The foam cargo box of a drone has a side door with a quarter-turn knob. Design the bar inside that the knob swings up behind a fixed metal strip to lock the door. 100 a year; it gets wet.

Datum: the knob's axis. The shaft is 12 mm across and ends in a flat shoulder, from which stands a 7 mm square, 1.8 mm long, with an M4 thread in it; a screw and a washer 11 mm across go on last. The strip is a 2 mm plate lying level, its underside 33.3 mm above the axis. The bar enters it through a slot 3 mm wide, which runs from 8.5 mm on one side of the axis to 36 mm on the other. Along the shaft, the slot starts 0.5 mm nearer the knob than the shoulder. The bar swings in from the long side. Above the strip there is free height to 58 mm.

If the full box lies on its door, the strip holds the bar back with 40 N, square to its flat.

A flat bar does this job, so it is laser-cut from 304 stainless, tumbled to take off the burrs, and passivated.

The slot sets most sizes. A 2 mm thickness leaves 0.5 mm on each side in the 3 mm slot. It also stands 0.2 mm proud of the shaft's square, so the washer clamps the bar and not the shaft. The width is 16 mm, because the slot ends 8.5 mm beyond the axis.

The reach is 48 mm. While the bar swings in, its tip crosses the strip's underside √(48² − 33.3²) = 34.6 mm out, inside the slot's 36 mm. Upright, it stands nearly 13 mm above the strip, so a door that sags still locks. The ends are rounded.

The load bends the bar flatwise: 40 N × 28.8 mm = 1.15 N m at the washer's edge. Even if all of it reached the section beside the 7.2 mm square hole, the stress would be 196 MPa, just under the yield of 304.

The part in build123d (millimetres):

```python
"""Door cam, drawn flat. The origin is on the knob's axis, at the shaft's shoulder; when locked, x points up, and z points from the knob into the box."""

import math
from build123d import *

PLATE_T = 2
KNOB_SQUARE = 7
DOOR_CAM_L = 48
UP = (0, 0, 1)
CUT = Mode.SUBTRACT


def sin(a):
    return math.sin(math.radians(a))


def tan(a):
    return math.tan(math.radians(a))


def outline(corners, plane=Plane.XY):
    """A face from corners (x, y) or (x, y, radius)."""
    edges, runs = [], []
    for before, here, after in zip(corners[-1:] + corners[:-1], corners, corners[1:] + corners[:1]):
        p, r = Vector(*here[:2]), here[2] if len(here) > 2 else 0
        a, b = (Vector(*before[:2]) - p).normalized(), (Vector(*after[:2]) - p).normalized()
        half = a.get_angle(b) / 2
        runs.append((p + a * (r / tan(half)), p + (a + b).normalized() * (r / sin(half) - r), p + b * (r / tan(half))) if r else (p, None, p))
    for (start, middle, end), following in zip(runs, runs[1:] + runs[:1]):
        if middle is not None:
            edges.append(Edge.make_three_point_arc(start, middle, end))
        if (following[0] - end).length > 1e-6:
            edges.append(Edge.make_line(end, following[0]))
    return plane * Face(Wire(edges))


def rectangle(x0, x1, y0, y1, r=0, plane=Plane.XY):
    return outline([(x0, y0, r), (x1, y0, r), (x1, y1, r), (x0, y1, r)], plane)


def block(x0, x1, y0, y1, z0, z1, mode=Mode.ADD):
    with Locations(((x0 + x1) / 2, (y0 + y1) / 2, (z0 + z1) / 2)):
        Box(abs(x1 - x0), abs(y1 - y0), abs(z1 - z0), mode=mode)


DOOR_CAM_W = 16

r, square = DOOR_CAM_W / 2, KNOB_SQUARE / 2 + 0.1
with BuildPart() as cam:
    extrude(rectangle(-r, DOOR_CAM_L, -r, r, r - 1), PLATE_T, dir=UP)
    block(-square, square, -square, square, 0, PLATE_T, CUT)

result = cam.part
```
